In the final drive of a tracked vehicle, three planet gears turn on pins that stand in a carrier.

Datum: the hull-side face of the carrier's cheek, outward positive.
- The cheek reaches from 0 to 15 mm, the carrier's disc from 77.4 to 102.2 mm. Both are bored to suit the pin.
- Between them sit a gear with needle rollers, 60 mm long, that run directly on a 50 mm pin, and a 1 mm thrust washer at each end.
- There is 3.8 mm of free room before the cheek, and 8 mm beyond the disc.
- The pins stand 81 mm from the drive's axis. Three of them share a peak of 13.1 kN m.
- The pin must neither turn nor wander, and goes in after the gear is in place.
- Oil bath; 120 a year.

Each pin takes 13.1/(3 × 0.081) = 54 kN. Held at both ends it bends with about 0.7 kN m, or 57 MPa at 50 mm, so strength isn't the question. The surface is, because the rollers run on it. I turn the pin from 16MnCr5, harden its skin and grind it, over a core that stays tough.

It must pass gear and washers on its way in, so it steps down from the hull side: 52 mm in the cheek, 50 mm under the rollers, 40 mm in the disc. Each step clears the next bore, and the two seats are pressed only over the last of the travel. They are 0.04 mm oversize, which keeps the pin from turning. Left square, the 52 mm seat's hard leading corner would stand 0.02 mm proud of the cheek's bore all round, and scrape it on its way in. So it has a 0.6 mm chamfer, like the one on the pin's 40 mm end.

The shoulder between 50 and 40 mm stops against the disc. A circlip behind the disc stops it the other way. The pin ends 6 mm beyond the disc, so 2 mm of room is left.

CAD program (CadQuery, mm):

```python
"""Planet pin. z runs outward along its axis; the brief's datum lies at z = 15.8."""

import cadquery as cq

TIGHT = 0.04  # how much the pin's seats are larger than their bores in cheek and disc
GEAR_FROM = 32
GEAR_TO = 92
PLANET_PIN = 50
PIN_SEATS = (52, 40)
SEAT_LEAD = 0.6  # chamfer that leads the larger seat into the cheek
EDGE = 0.6  # chamfer on the other outer corners
CHEEK_T = 15
CHEEK_TO = GEAR_FROM - 1.2
DISC_FROM = GEAR_TO + 1.2
DISC_TO = 118


def groove(d, z0, z1):
    return cq.Workplane("XY").workplane(offset=z0).circle(d / 2 + 30).circle(d / 2).extrude(z1 - z0)


# pressed into cheek and disc
planet_pin = (
    cq.Workplane("XY")
    .workplane(offset=CHEEK_TO - CHEEK_T)
    .circle((PIN_SEATS[0] + TIGHT) / 2)
    .extrude(CHEEK_T)
    .faces("<Z").edges().chamfer(EDGE)
    .faces(">Z").edges().chamfer(SEAT_LEAD)
    .faces(">Z").workplane()
    .circle((PLANET_PIN - 0.04) / 2)
    .extrude(DISC_FROM - CHEEK_TO)
    .faces(">Z").edges().chamfer(EDGE)
    .faces(">Z").workplane()
    .circle((PIN_SEATS[1] + TIGHT) / 2)
    .extrude(DISC_TO + 6 - DISC_FROM)
    .faces(">Z").edges().chamfer(EDGE)
)
planet_pin = planet_pin.cut(groove(37.5, DISC_TO, DISC_TO + 1.85))  # DIN 471

result = planet_pin
```
